The nose of a robot's chassis bends about its drive axle, where wheel notches narrow the floor to 480 mm and a 60 mm camera hole lies in the middle. Two stiffeners, at y = ±184, must help this floor, which is 20 mm of steel with its top at z = 45 mm. The moment at the axle is 1.14 kNm, from 2 kN on the front castors. Behind, each is welded to a wall at x = -106, counted from the axle. A sheet cover rests on them with its underside at z = 73 and is held by M5 screws at x = -60 and 70; its front flange hangs down from x = 91. We need 400 a year.

A bar on edge adds the most stiffness for its weight, so each keel is sawn from 12 x 28 mm flat bar in S235 and welded down. The height is exactly what lies between the floor and the cover, 73 - 45 mm, so the bar also serves as the cover's support.

At the axle the floor alone has a second moment of area of 420 x 20³ / 12 = 280,000 mm⁴. With both bars it becomes about 680,000 mm⁴, 2.4 times as stiff. The bars' upper edges then see about 60 MPa.

Each bar is 192 mm long. It starts at the wall, runs past the wheel notches and stops 5 mm short of the cover's flange. Two M5 threads, 10 mm deep, are cut from above. In a 12 mm bar they leave 3.5 mm of metal on each side.

The model, in build123d:

```python
"""Keel, with x from the drive axle and z from the ground; y is counted from the bar's own middle, which lies at y = 184 or -184 in the chassis."""

import math
from build123d import *

PITCH = {3: 0.5, 4: 0.7, 5: 0.8, 6: 1, 8: 1.25, 10: 1.5, 12: 1.75, 14: 2, 16: 2}
GROUND_CLEARANCE, FLOOR_T = 25, 10
FLOOR = GROUND_CLEARANCE + FLOOR_T  # top of the floor's lower plate; the doubler is the upper one
DOUBLER_T = 10
FRONT_BULKHEAD_X = -106
KEEL_X = (FRONT_BULKHEAD_X, 86)
KEEL_SECTION = (12, 28)
STEP_SCREW_X = (-60, 70)
WAYS = {"+X": (1, 0, 0), "-X": (-1, 0, 0), "+Y": (0, 1, 0), "-Y": (0, -1, 0), "+Z": (0, 0, 1), "-Z": (0, 0, -1)}
FROM_TOP = (Align.CENTER, Align.CENTER, Align.MAX)


def tan(degrees):
    return math.tan(math.radians(degrees))


def middle(span):
    return (span[0] + span[1]) / 2


def length(span):
    return span[1] - span[0]


def spots(way, level, points):
    """Places on a face that looks along way and lies at level; points hold the other two coordinates."""
    k = "XYZ".index(way[1])
    return [Location(Plane((*p[:k], level, *p[k:]), x_dir=(0, 1, 0) if k == 0 else (1, 0, 0), z_dir=WAYS[way])) for p in points]


def block(xs, ys, zs, mode=Mode.ADD):
    with Locations((middle(xs), middle(ys), middle(zs))):
        Box(abs(length(xs)), abs(length(ys)), abs(length(zs)), mode=mode)


def drill(places, d, depth):
    with Locations(*places):
        Cylinder(d / 2, depth, align=FROM_TOP, mode=Mode.SUBTRACT)


def tap_blind(places, m, depth):
    """Thread to depth, over a core hole that runs three pitches further."""
    core, floor = m - PITCH[m], depth + 3 * PITCH[m]
    drill(places, m, depth)
    drill(places, core, floor)
    with Locations(*[at * Pos(0, 0, -floor) for at in places]):
        Cone(0, core / 2, core / 2 / tan(59), align=FROM_TOP, mode=Mode.SUBTRACT)


def about(centre, size):
    return (centre - size / 2, centre + size / 2)


DOUBLER_TOP = FLOOR + DOUBLER_T
KEEL_TOP = DOUBLER_TOP + KEEL_SECTION[1]

with BuildPart() as keel:
    block(KEEL_X, about(0, KEEL_SECTION[0]), (DOUBLER_TOP, KEEL_TOP))
    tap_blind(spots("+Z", KEEL_TOP, [(x, 0) for x in STEP_SCREW_X]), 5, 10)

result = keel.part
```
